The rear ball bearing of a servo motor fixes the shaft endwise. Its outer ring sits in a cast end shield against a shoulder; your part holds it there from the open side.

- Bearing: 62 mm outside, 30 mm bore. The outer ring stands 0.25 mm proud of the casting. The part may touch only this ring, which reaches in to about 52 mm.
- Screws: three M4, evenly spaced on a 74 mm circle. They come through the casting from the far side, so that the joint can be undone from there, and end 4.5 mm beyond the bearing's face. No tool reaches your side once the motor is closed.
- Load: 600 N of shaft pull, away from the shoulder.
- Room: 100 mm in diameter round the shaft, 8 mm deep from the bearing's face. A 46 mm shaft collar turns in the middle.

The motor is built 3,000 times a year.

Since nobody can hold a nut on this side, the part itself has to carry the threads. A flat steel ring does that: S235, laser-cut, then drilled and tapped M4 in three places.

It is 4 mm thick, which gives nearly six turns of M4 thread and uses almost all of the screw that sticks out. Each screw carries 200 N of the shaft's pull, about 26 MPa in its core.

The bore is 54 mm. That overlaps the outer ring by 4 mm all round, stays off the bearing's seal and inner ring, and clears the shaft collar by 4 mm. The outside is 86 mm, which leaves 4 mm of steel beyond each thread.

The ring stays flat with no step, because the bearing stands proud of the casting and is clamped first.

CAD program (CadQuery, mm):

```python
"""Bearing retainer."""

import cadquery as cq

RETAINER_D = 86
RETAINER_BORE = 54
RETAINER_T = 4
RETAINER_PCD = 74
RETAINER_TAP_D = 4

retainer = (
    cq.Workplane("XY")
    .circle(RETAINER_D / 2)
    .circle(RETAINER_BORE / 2)
    .polarArray(RETAINER_PCD / 2, 0, 360, 3)
    .circle(RETAINER_TAP_D / 2)
    .extrude(RETAINER_T)
)

result = retainer
```
